Upper half of a gate ram's gear case, split at the screw's axis. With the lower half it carries 2,500 N, push or pull, from thrust bearing to rear pivot.

Along the axis from the pivot, in mm:
- 0: upright 12 mm pin through 6 mm plate centred on the joint
- 88: bearing 26 × 8, floating 1.5 rearward
- 112: centre of a wheel 43 across, 10 wide
- 123 to 154: coupling and its spring, 34 across
- 161: thrust bearing 35 × 14, then a retaining rim 38.8 × 3
- 181: 52 mm square tube, M5 screws on a 38 mm square

A 20 mm release spindle crosses at 127.5, from 17.5 to 32 mm left of the axis, and its 10 mm stub goes on out through the case. Its 4 mm stop pin, 28.5 mm left of the axis, reaches 14 mm from the spindle's centre and swings from 45° above forward, where this half stops it, to 45° below. The lower half has M4 threads at (92, ±26), (164, ±26) and (71, 0), and 4 mm dowels at (82, 25.5) and (150, -26). Its worm well, 25.5 mm along the axis and 33.6 mm across it, is open at the joint round (112, -20.8) and needs a lid. The cover leaves 27 mm above the joint, and its 7 mm screw bosses come down to the lower half at (66, ±28). Outdoors, splashed; 4,000 a year.

The half must hold two bearings in line and carry thrust to the pivot. At 4,000 a year, die-cast A380 gives the jaw, chambers and flange in one piece. Most outer faces draft 2° and most cores 3°; walls are mostly 3.5 mm.

Casting alone won't align the seats. The joint has 0.5 mm of stock and the seats 0.4 mm, and both seats, the retaining groove and the tube's face are machined with the halves dowelled together.

The jaw is solid round the 12.2 mm pivot hole, and the neck behind it is hollow with cross ribs. The thrust bearing pushes on a shoulder 2.5 mm high: half the load on half the ring is 1,250 N / 128 mm² = 10 MPa. Wheel and coupling each have 1.5 mm of radial clearance. The wheel chamber's outside reaches 26 mm, inside the cover's 27 mm.

Clearance holes of 4.5 mm take the M4 screws. The bracket slot is milled 6.6 mm wide across the joint.

The model, in CadQuery:

```python
"""Upper case."""

import math
import cadquery as cq

AXIS_Z = 110
BRACKET_SLOT = 6.6  # for 6 mm bracket plate
COVER_H = 140
COVER_DRAFT = 1.5
EAR_X = 66
JAW_R, JAW_SLOT_X, JAW_EDGE_R, REAR_HOLE = 12, 30, 3, 12.2  # for a 12 mm pin
NECK_X, NECK_W, NECK_RIBS_X = 54, 42, (31, 67)
JAW_TIP_H, NECK_H = 17, 21
CASE_WALL, CASE_STOCK, BORE_STOCK, CASE_DRAFT, CORE_DRAFT = 3.5, 0.5, 0.4, 2, 3
FLANGE_T, FLANGE_W = 4, 60
BULKHEAD_X, BULKHEAD_W, BULKHEAD_T, BULKHEAD_H = 60.2, 46, 4, 25
CHAMBER_X, CHAMBER_R, WHEEL_ROOM_R, WHEEL_ROOM_W, SHOULDER_L, SHOULDER_H = 102, 18.5, 23, 16, 3, 2.5
END_FLANGE_T, END_FLANGE_DRAFT, SPOT_FACE_D, SPOT_FACE_W, SPOT_FACE_AT = 8, 1, 32, 3, 27.1
CASE_SCREWS = [(x, y) for x in (92, 164) for y in (-26, 26)]
NECK_SCREW_X = 71
SCREW_BOSS_D = 9
SEAT_H = 7
CORED_D = 4.3
DOWELS, DOWEL_D = [(82, 25.5), (150, -26)], 4
REAR_BEARING, REAR_BEARING_X, REAR_FLOAT = (10, 26, 8), 88, 1.5  # 6000: bore, outside, width; it floats in its seat
FRONT_BEARING, FRONT_BEARING_X = (17, 35, 14), 161  # 3003, double-row angular contact, 6.2 kN static; it takes the thrust both ways
RETAINER_RIM_T = 3
RETAINER_GROOVE_D = 39.4
RETAINER_PLAY = 0.1
WORM_X = 112
HUB_X = 104
HUB_L = 19
WORM_ROOM_Y, WORM_ROOM_L, WORM_ROOM_W, TOWER_WALL, LID_T = -20.8, 33.6, 25.5, 3, 2.5
COLLAR_AT = 9
COLLAR_T = 3
SPRING_FITTED = 19
LOCK_X = 127.5
KEY_TURN = 90
ECCENTRIC_Y, ECCENTRIC_D, ECCENTRIC_L, ECCENTRIC_PLAY, STUB_D, STUB_L = 17.5, 20, 14.5, 0.15, 10, 3.5
RELEASE_PIN_D = 4
STOP_PIN_Y = 28.5
STOP_PIN_REACH = 14
STOP_POCKET_W = 4.9
TUBE = 52
TUBE_R = 10
TUBE_X = 181
PORT_AT = 19
TUBE_HOLE = 5.5
EDGE = 0.5
ROOF_Z = COVER_H - AXIS_Z
COUPLING_X = HUB_X + HUB_L
SPRING_X = COUPLING_X + COLLAR_AT + COLLAR_T
SEAT_X = SPRING_X + SPRING_FITTED
STUB_Y = ECCENTRIC_Y + ECCENTRIC_L
REAR_SEAT_X = REAR_BEARING_X - REAR_FLOAT
SOCKET_X = FRONT_BEARING_X + FRONT_BEARING[2]
END_FLANGE_X = TUBE_X - END_FLANGE_T
PORTS = [(a * PORT_AT, b * PORT_AT) for a in (-1, 1) for b in (-1, 1)]


def slope(degrees):
    return math.tan(math.radians(degrees))


def turned(outline):
    """The solid of revolution about Z with this outline of (diameter, z) corners."""
    return cq.Workplane("XZ").polyline([(d / 2, z) for d, z in outline]).close().revolve(360, (0, 0, 0), (0, 1, 0))


def post(x, y, d, z0, z1, draft):
    """An upright cone, d across at z0, that narrows toward z1 by the draft."""
    return turned([(0, z0), (d, z0), (d - 2 * abs(z1 - z0) * slope(draft), z1), (0, z1)]).translate((x, y, 0))


def pad(x, y, length, width, radius, z0, z1, draft):
    """An upright block with round corners, of this size at z0, that narrows toward z1 by the draft."""
    less = abs(z1 - z0) * slope(draft)
    foot = cq.Sketch().rect(length, width).vertices().fillet(radius)
    head = cq.Sketch().rect(length - 2 * less, width - 2 * less).vertices().fillet(radius - less)
    return (
        cq.Workplane("XY", origin=(x, y, z0))
        .placeSketch(foot, head.moved(cq.Location(cq.Vector(0, 0, z1 - z0))))
        .loft(ruled=True)
    )


def drum(radius, start, end, draft):
    """A round body along X whose ends lean in by the draft above the parting and out below it."""
    lean = (radius + 1) * slope(draft)
    sides = (
        cq.Workplane("XZ")
        .polyline([(start - lean, -radius - 1), (end + lean, -radius - 1), (end - lean, radius + 1), (start + lean, radius + 1)])
        .close()
        .extrude(2 * radius, both=True)
    )
    return (
        cq.Workplane("YZ", origin=(start - 1, 0, 0))
        .moveTo(-radius, -radius)
        .lineTo(radius, -radius)
        .lineTo(radius, 0)
        .threePointArc((0, radius), (-radius, 0))
        .close()
        .extrude(end - start + 2)
        .intersect(sides)
    )


def neck(inset, end, draft):
    """One jaw of the rear fork with the neck behind it, or the pocket inside them."""
    r, half, top = JAW_R - inset, NECK_W / 2 - inset, NECK_H - inset
    spread = math.atan2(half, NECK_X) - math.asin(r / math.hypot(half, NECK_X))
    x, y = -r * math.sin(spread), r * math.cos(spread)
    profile = (
        cq.Workplane("XZ")
        .polyline([(-JAW_R - 1, -2), (end + 1, -2), (end + 1, top), (NECK_X - 2, top), (-JAW_R - 1, JAW_TIP_H - inset)])
        .close()
        .extrude(NECK_W, both=True)
    )
    return (
        cq.Workplane("XY", origin=(0, 0, -1))
        .moveTo(x, -y)
        .lineTo(NECK_X, -half)
        .lineTo(end, -half)
        .lineTo(end, half)
        .lineTo(NECK_X, half)
        .lineTo(x, y)
        .threePointArc((-r, 0), (x, -y))
        .close()
        .extrude(top + 2, taper=draft)
        .intersect(profile)
        .faces()
        .filter(lambda face: face.normalAt().z > 0.9)
        .edges("not |Y")
        .fillet(JAW_EDGE_R - inset / 2)
    )


def across(body):
    """Turns a body along X to lie along Y, on the lock's axis."""
    return body.rotate((0, 0, 0), (0, 0, 1), 90).translate((LOCK_X, 0, 0))


def above(body, z):
    """What lies above this height."""
    return body.intersect(cq.Workplane("XY", origin=(0, 0, z)).box(400, 400, 100, centered=(True, True, False)))


def stop_pocket(wall=0):
    """The sector in which the release's stop pin swings, or the wall round it."""
    half = STOP_POCKET_W / 2 + wall
    turn = math.radians(KEY_TURN / 2)
    normal = cq.Vector(-math.sin(turn), 0, math.cos(turn))
    flank = cq.Plane(cq.Vector(LOCK_X, 0, 0) + normal * (RELEASE_PIN_D / 2 + wall), (0, 1, 0), normal)
    return across(drum(STOP_PIN_REACH + 0.6 + wall, STOP_PIN_Y - half, STOP_PIN_Y + half, COVER_DRAFT)).cut(
        cq.Workplane(flank).box(200, 200, 100, centered=(True, True, False))
    )


def end_flange():
    """The square flange to which the tube is bolted, with stock on both faces."""
    half, stock = TUBE / 2, CASE_STOCK + (TUBE / 2) * slope(END_FLANGE_DRAFT) / 2
    foot = (TUBE + 1) / 2
    head = foot - (half + 1) * slope(END_FLANGE_DRAFT)
    return (
        cq.Workplane("YZ", origin=(END_FLANGE_X - 2, 0, 0))
        .polyline([(-foot, -1), (foot, -1), (head, half), (-head, half)])
        .close()
        .extrude(END_FLANGE_T + 4)
        .edges("|X and >Z")
        .fillet(TUBE_R)
        .intersect(pad(END_FLANGE_X + END_FLANGE_T / 2, 0, END_FLANGE_T + 2 * stock, 2 * TUBE, 1, -1, half + 1, END_FLANGE_DRAFT))
        .union(drum(CHAMBER_R + CASE_WALL, FRONT_BEARING_X, TUBE_X + 1, END_FLANGE_DRAFT))
    )


def case_body():
    """The main shape of the case half as cast, lying above the parting: the solid body and the rooms in it."""
    rear_wall, wheel_room = REAR_SEAT_X - 1 - CASE_WALL, (WORM_X - WHEEL_ROOM_W / 2, WORM_X + WHEEL_ROOM_W / 2)

    rim = [(EAR_X + 5, NECK_W / 2 + 3), (EAR_X + 14, FLANGE_W / 2), (SOCKET_X, FLANGE_W / 2)]
    corners = [(x, -y) for x, y in rim] + rim[::-1]
    outline = cq.Sketch().polygon(corners + corners[:1]).vertices().fillet(2)
    flange = cq.Workplane("XY", origin=(0, 0, -1)).placeSketch(outline).extrude(FLANGE_T + 1, taper=CORE_DRAFT)
    body = (
        neck(0, REAR_BEARING_X, CASE_DRAFT)
        .union(flange)
        # Rain that creeps in along the neck meets this bulkhead and runs down to the cover's drain
        .union(pad(BULKHEAD_X + BULKHEAD_T / 2, 0, BULKHEAD_T, BULKHEAD_W, 1.6, -1, BULKHEAD_H, COVER_DRAFT))
        .union(drum(REAR_BEARING[1] / 2 + 4, rear_wall, HUB_X, CASE_DRAFT))
        .union(drum(CHAMBER_R + CASE_WALL, CHAMBER_X - CASE_WALL, FRONT_BEARING_X + 2, CASE_DRAFT))
        .union(drum(WHEEL_ROOM_R + TOWER_WALL, wheel_room[0] - TOWER_WALL, wheel_room[1] + TOWER_WALL, CASE_DRAFT))
        .union(end_flange())
        .union(across(drum(ECCENTRIC_D / 2 + CASE_WALL, 0, STUB_Y + STUB_L - EDGE, CASE_DRAFT)))
        .union(stop_pocket(TOWER_WALL))
    )
    body = above(body, -CASE_STOCK)

    rooms = neck(CASE_WALL, rear_wall, CORE_DRAFT).cut(post(0, 0, 2 * JAW_R - 3, -2, ROOF_Z, -CORE_DRAFT))
    for x in NECK_RIBS_X:
        rooms = rooms.cut(pad(x, 0, 3, 2 * NECK_W, 1, -2, ROOF_Z, -CORE_DRAFT))
    rooms = rooms.cut(post(NECK_SCREW_X, 0, SCREW_BOSS_D, -2, ROOF_Z, -CORE_DRAFT))
    rooms = rooms.union(pad(0, 0, 2 * (JAW_SLOT_X - CASE_STOCK), NECK_W, 2, -1, BRACKET_SLOT / 2 - CASE_STOCK, CORE_DRAFT))
    for x, y in CASE_SCREWS:
        rooms = rooms.union(post(x, y, CORED_D, -1, SEAT_H - 1.5, 1.5))
    rooms = (
        rooms.union(post(NECK_SCREW_X, 0, CORED_D, -1, NECK_H - 5, 1.5))
        .union(post(0, 0, REAR_HOLE - CASE_STOCK, -1, JAW_TIP_H + 3, CORE_DRAFT))
        .union(drum(REAR_BEARING[1] / 2 - SHOULDER_H, rear_wall - 2, REAR_BEARING_X, CORE_DRAFT))
        .union(drum(REAR_BEARING[1] / 2 - BORE_STOCK, REAR_SEAT_X - 1, HUB_X, CASE_DRAFT))
        .union(drum(CHAMBER_R, CHAMBER_X, FRONT_BEARING_X - SHOULDER_L, CORE_DRAFT))
        .union(drum(WHEEL_ROOM_R, *wheel_room, CORE_DRAFT))
        .union(drum(FRONT_BEARING[1] / 2 - SHOULDER_H, SEAT_X, SOCKET_X, CORE_DRAFT))
        .union(drum(FRONT_BEARING[1] / 2 - BORE_STOCK, FRONT_BEARING_X + 0.3, TUBE_X + 3, CASE_DRAFT))
        .union(across(drum(ECCENTRIC_D / 2 + ECCENTRIC_PLAY, 0, STUB_Y + 3 * ECCENTRIC_PLAY, COVER_DRAFT)))
        .union(across(drum(STUB_D / 2 + ECCENTRIC_PLAY, STUB_Y - 1, STUB_Y + STUB_L + 1, CORE_DRAFT)))
        .union(stop_pocket())
    )
    return body, rooms


def upper_casting():
    casting, rooms = case_body()
    for x, y in CASE_SCREWS:
        casting = casting.union(post(x, y, SCREW_BOSS_D + 1, -1, SEAT_H, CORE_DRAFT))
    casting = casting.union(
        pad(WORM_X, WORM_ROOM_Y, WORM_ROOM_W + 4, WORM_ROOM_L + 4, WORM_ROOM_W / 2 + 1.5, -1, LID_T, CORE_DRAFT)
    )
    return above(casting, -CASE_STOCK).cut(rooms)


def machined_case(casting):
    """The cuts that both halves share: joint face, bracket slot and pivot hole; then, as a dowelled pair, bearing seats, retainer's groove and tube flange."""
    case = (
        above(casting, 0)
        .cut(cq.Workplane("XY").box(2 * JAW_SLOT_X, 2 * NECK_W, BRACKET_SLOT))
        .cut(cq.Workplane("XY").circle(REAR_HOLE / 2).extrude(NECK_H))
        .cut(cq.Workplane("YZ", origin=(TUBE_X, 0, 0)).rect(200, 200).extrude(50))
    )
    for d, start, end in (
        (REAR_BEARING[1], REAR_SEAT_X, HUB_X),
        (FRONT_BEARING[1], FRONT_BEARING_X, TUBE_X),
        (RETAINER_GROOVE_D, SOCKET_X - RETAINER_PLAY, SOCKET_X + RETAINER_RIM_T + RETAINER_PLAY),
    ):
        case = case.cut(cq.Workplane("YZ", origin=(start, 0, 0)).circle(d / 2).extrude(end - start))
    flange_face = cq.Workplane("YZ", origin=(END_FLANGE_X, 0, 0))
    spot_faces = flange_face.rarray(2 * SPOT_FACE_AT, 2 * SPOT_FACE_AT, 2, 2).circle(SPOT_FACE_D / 2).extrude(-SPOT_FACE_W)
    case = case.cut(spot_faces)
    ports = (
        cq.Workplane("YZ", origin=(END_FLANGE_X, 0, 0))
        .pushPoints(PORTS)
        .circle(TUBE_HOLE / 2)
        .extrude(END_FLANGE_T)
    )
    return case.cut(ports)


screw_holes = cq.Workplane("XY").pushPoints(CASE_SCREWS + [(NECK_SCREW_X, 0)]).circle(4.5 / 2).extrude(2 * NECK_H)
dowel_holes = cq.Workplane("XY").pushPoints(DOWELS).circle((DOWEL_D + 0.03) / 2).extrude(3 * FLANGE_T / 2, both=True)

result = machined_case(upper_casting()).cut(screw_holes).cut(dowel_holes)
```
